Design the top face of a drone's trailing-edge control surface, which swings 20 degrees up and down. Its frame is flat on top, rising forward by 1 in 10, and 897 mm long, with ends that slant 8 degrees from square. Forward from the trailing edge, measured level, an edge strip lies from 6 to 15 mm and a spar from 93 to 96 mm, and rigid foam is poured into the space between them while a jig holds the faces. The hinge axis is at 101 mm, 2.6 mm below the top of the frame, and the fixed wing's 0.8 mm skin begins 1.2 mm ahead of it. The two skins must stay at least 1 mm apart at full travel. Air loads reach about 50 N over the whole surface, in sun and rain. We need 300 a year, for left and right wings.

Nothing here is curved, so no forming tool is needed: I laser-cut the face from flat ASA sheet. The foam and the frame support nearly all of it, and 50 N over 0.09 m² is only some 560 Pa, so 0.5 mm is enough and keeps weight off the hinge.

The outline is a parallelogram, 897 mm long and 100 mm deep, with its ends slanted to match the frame. Its front edge stops 1.2 mm behind the hinge axis, which makes the gap 2.4 mm at neutral. At 20 degrees up the edge, about 3 mm above the axis, moves forward by 1.1 mm, and some 1.3 mm remain. The sheet overhangs the spar by almost 4 mm and so helps to cover the hinge gap.

Only the outer face is painted, because glue and foam must grip the inner one. An unpainted blank fits either wing, turned over.

The part in CadQuery (millimetres):

```python
"""Elevon upper skin."""

import math
import cadquery as cq

HALF_SPAN = 1000
ROOT_TE = 45
TIP_TE = 186
WEDGE = 0.1  # slope of the flat rear faces
FACING = 0.5  # thickness of the flat sheet
ELEVON_X = (109, 997.5)
HINGE_V = 101
HINGE_GAP = 2.4
TE_SWEEP = math.atan2(TIP_TE - ROOT_TE, HALF_SPAN)
SLOPE = WEDGE / math.cos(TE_SWEEP)  # of the flat rear faces, square to the hinge


def hinge_u(x, v):
    """How far along the trailing edge the span station x lies, v ahead of that edge."""
    return (x + v * math.sin(TE_SWEEP)) / math.cos(TE_SWEEP)


def elevon_skin_outline(front_v):
    stretch = math.hypot(1, SLOPE)
    points = [(hinge_u(x, v), v * stretch) for v, xs in ((0, ELEVON_X), (front_v, ELEVON_X[::-1])) for x in xs]
    return cq.Workplane("XY").polyline(points).close()


result = elevon_skin_outline(HINGE_V - HINGE_GAP / 2).extrude(FACING / 2, both=True)
```
